- Rear half of a robot's barrel-shaped cover, with the opening for its filter. Datum: floor and vertical axis, rear +y; mm.
- Skin: radius 202.5 at z 312, side arc 1,300, from z 161 up to 677, where it flares to radius 152.
- Front half: meets at y 0. Its outer lip is 1.4 thick, and eight hooks a side, z 190 to 645, lie 3.15 under the skin.
- Top ring: a groove from radius 146.2 to 148.8, up to z 679.8, holds both halves.
- Filter door: ±138 wide, up to z 452, corner radius 14; its edge is 1.5 thick and lies flush.
- A filter 260 across slides out to the rear.
- Frame: M4 nuts at x ±148, y 80, z 236 and 480, screwed from behind.
- Visible and painted to match; hand pressure only.
- 20,000 a year.

This is a large visible skin with little load, so it is moulded in ABS, which takes paint well. The wall is 3 mm, which suits the hooks at 3.15.

Along the seam the outer half of the wall is cut back. A tongue 1.3 mm thick and 3 mm long slips behind the front half's lip, and the hooks hold it there, so the seam needs no screws. A similar tongue, 2.5 mm tall, enters the top ring.

The door lies in a rebate 1.6 mm deep with a 4 mm ledge. Inside the ledge the opening is 268 mm wide, which passes the filter with 4 mm on each side.

The frame's nuts lie deep behind the skin. Four wells, 9.4 mm across at the bottom, lead the screws and the driver down to a 2.5 mm floor on the posts. The wells widen outward and leave the mould with the skin.

The model, in CadQuery:

```python
"""Rear shell."""

import math
import cadquery as cq

WIDEST_R, WIDEST_Z, SIDE_ARC = 202.5, 312, 1300
SLOT_Z = 128
SHELL_Z = 161
RIM_Z = 677
TOP_Z = 682
RIM_R = 152
FLARE_H = 4
FLARE_BLEND = 12
WALL = 3
THIN = 2.5
SEAM = 0.4
LAP = 3
LEDGE = 4
LEDGE_DEPTH = 1.6
TONGUE_H = 2.5
FINE_DRAFT = 0.6
DOOR_X, DOOR_TOP, DOOR_CORNER = 138, 452, 14
M4_CLEAR = 4.5
POST_TOP = 530
REAR_POST = (148, 80)
REAR_SCREWS_Z = (236, 480)
SIDES = (1, -1)
FAR = 500
FRONT = cq.Plane(origin=(0, 0, 0), xDir=(0, -1, 0), normal=(-1, 0, 0))  # radius to the front, height up


def slope(degrees):
    return math.tan(math.radians(degrees))


def skin_r(z, depth=0):
    """Radius at height z of the surface that lies this deep under the skin."""
    return WIDEST_R - SIDE_ARC + math.sqrt((SIDE_ARC - depth) ** 2 - (z - WIDEST_Z) ** 2)


REAR_SCREWS = [(s * REAR_POST[0], REAR_POST[1], z) for z in REAR_SCREWS_Z for s in SIDES]


def skin(z0, z1, outer=0, inner=None):
    """The barrel from z0 to z1 between two depths under the skin; solid without the second."""
    middle = (z0 + z1) / 2
    section = (
        cq.Workplane(FRONT)
        .moveTo(skin_r(z0, outer), z0)
        .threePointArc((skin_r(middle, outer), middle), (skin_r(z1, outer), z1))
    )
    if inner is None:
        section = section.lineTo(0, z1).lineTo(0, z0)
    else:
        section = section.lineTo(skin_r(z1, inner), z1).threePointArc(
            (skin_r(middle, inner), middle), (skin_r(z0, inner), z0)
        )
    return section.close().revolve(360, (0, 0, 0), (0, 1, 0))


def slab(y0, y1):
    return cq.Workplane("XY", origin=(0, y0, 0)).box(2 * FAR, y1 - y0, 2 * FAR, centered=(True, False, False))


def shell_blank():
    """The whole barrel, with the cove that flares out to the rim, and the tongue that the rim holds."""
    wall = skin(SHELL_Z, RIM_Z + TONGUE_H, 0, WALL)
    foot, waist = RIM_Z - 2.5 * FLARE_H, RIM_Z - FLARE_H
    points = [
        (skin_r(foot, 0.3), foot),
        (skin_r(waist), waist),
        (RIM_R - 0.1, RIM_Z),
        (skin_r(RIM_Z, 1), RIM_Z),
        (skin_r(foot, 1), foot),
    ]
    section = (
        cq.Sketch()
        .polygon([*points, points[0]])
        .vertices(cq.selectors.NearestToPointSelector((skin_r(waist), waist, 0)))
        .fillet(FLARE_BLEND)
    )
    cove = cq.Workplane(FRONT).placeSketch(section).revolve(360, (0, 0, 0), (0, 1, 0))
    return wall.union(cove).cut(skin(RIM_Z, TOP_Z, -3, LEDGE_DEPTH))


def door(inset=0):
    """A prism on the door's outline, from the middle plane to the rear."""
    return (
        cq.Workplane("XY", origin=(0, 0, SLOT_Z + inset))
        .box(2 * (DOOR_X - inset), FAR, DOOR_TOP - SLOT_Z - 2 * inset, centered=(True, False, False))
        .edges("|Y and >Z")
        .fillet(DOOR_CORNER - inset)
    )


def screw_well(place, wall):
    """The tube that a rear screw sinks into; with no wall, the room in it."""
    r, depth = 4.7 + wall, 70
    return (
        cq.Workplane("XY", origin=place)
        .polyline([(0, THIN - wall), (r, THIN - wall), (r + depth * slope(FINE_DRAFT), depth), (0, depth)])
        .close()
        .revolve(360, (0, 0, 0), (0, 1, 0))
    )


shell = (
    shell_blank()
    .cut(slab(-FAR, -LAP))
    .cut(skin(SLOT_Z, TOP_Z, -3, LEDGE_DEPTH + SEAM / 4).intersect(slab(-2 * LAP, SEAM / 2)))
    .cut(skin(SLOT_Z + 1, POST_TOP, -1, LEDGE_DEPTH).intersect(door(-SEAM)))
    .cut(door(LEDGE))
)
for place in REAR_SCREWS:
    shell = shell.union(screw_well(place, THIN).intersect(skin(SLOT_Z, TOP_Z, WALL / 2)))
for place in REAR_SCREWS:
    shell = shell.cut(screw_well(place, 0))
    shell = shell.cut(cq.Workplane("XZ", origin=place).circle(M4_CLEAR / 2).extrude(WALL + 1, both=True))

result = shell
```
